Here is a fixed axle for a pinion that also has to lead hoses through its own middle. Measure from the front face of the 12 mm plate that holds it; the plate's bore is 24 mm.

In front, the pinion runs on a plain bush of 28 mm bore and fills the space from 10 to 30 mm. It needs 0.2 mm of play at each end and must not come off. A spacer, 9.8 mm long with a 24.1 mm bore, stands between it and the plate. Behind the plate come a 4 mm washer and an M24 × 1.5 nut, 12 mm high.

Four hoses in a bundle 13.6 mm thick pass through, in push-in bushes that fit a 17 mm hole. If a jaw is blocked, the pinion pushes sideways with 3,740 N at 20 mm. It turns less than once per grip. Yearly need: five.

The hose bushes fix a 17 mm bore and the plate a 24 mm seat, so only 3.5 mm of wall is left where the axle leaves the plate. There the bending is 3,740 N × 20 mm = 75 N m on 1,012 mm³, or 74 MPa. 42CrMo4 carries that with plenty in hand and gives a good running surface.

It is turned from bar, with thread, seat, journal and bore in one chucking so that they run true. The 27.96 mm journal is 20.4 mm long, for the 20 mm pinion and its two plays. Its rear shoulder clamps the spacer against the plate, so tightening the nut never pinches the pinion.

A 36 mm head, 4 mm thick, keeps the pinion on. Two flats, 32 mm apart, let a spanner hold it while the nut is tightened. A 3 mm undercut lets the thread run out before the nut.

CAD program (CadQuery, mm):

```python
"""Pinion axle. z = 0 is the pinion's front face, 30 mm in front of the plate's; z runs back, toward the nut."""

import cadquery as cq

SIDES = (-1, 1)
LEAD_IN = 0.5
DEPTH = 252
REAR_T = 12
REAR_Y = DEPTH - REAR_T
GEAR_W = 20
GEAR_Y = 210
BUSH_D = 28
END_FLOAT = 0.2
AXLE_SEAT = 24
AXLE_BORE = 17
AXLE_HEAD = 36
AXLE_HEAD_T = 4
AXLE_FLATS = 32

SPACER_L = REAR_Y - GEAR_Y - GEAR_W - END_FLOAT
AXLE_TIP = AXLE_HEAD_T + END_FLOAT

# head
axle = (
    cq.Workplane("XY", origin=(0, 0, -AXLE_TIP))
    .circle(AXLE_HEAD / 2)
    .extrude(AXLE_HEAD_T)
    .edges("%CIRCLE")
    .chamfer(LEAD_IN)
)

# pinion journal, then the seat for the spacer and rear plate
for d, length in [(BUSH_D - 0.04, GEAR_W + 2 * END_FLOAT), (AXLE_SEAT - 0.02, SPACER_L + REAR_T - 1.5)]:
    axle = (
        axle.faces(">Z").workplane()
        .circle(d / 2)
        .extrude(length)
        .faces(">Z").edges()
        .chamfer(LEAD_IN)
    )

# undercut and nut end
axle = (
    axle.faces(">Z").workplane()
    .circle((AXLE_SEAT - 2.4) / 2)
    .extrude(3)
    .faces(">Z").workplane()
    .circle(AXLE_SEAT / 2)
    .extrude(17)
    .edges("%CIRCLE")
    .filter(lambda e: abs(e.radius() - AXLE_SEAT / 2) < 0.001)
    .chamfer(LEAD_IN)
)

# bore
axle = (
    axle.faces(">Z").workplane()
    .hole(AXLE_BORE)
    .edges("%CIRCLE")
    .filter(lambda e: abs(e.radius() - AXLE_BORE / 2) < 0.001)
    .chamfer(LEAD_IN)
)

# spanner flats
flats = (
    cq.Workplane("XY", origin=(0, 0, -AXLE_TIP))
    .pushPoints([(0, s * (AXLE_FLATS + AXLE_HEAD) / 2) for s in SIDES])
    .rect(AXLE_HEAD, AXLE_HEAD)
    .extrude(AXLE_HEAD_T)
)

result = axle.cut(flats)
```
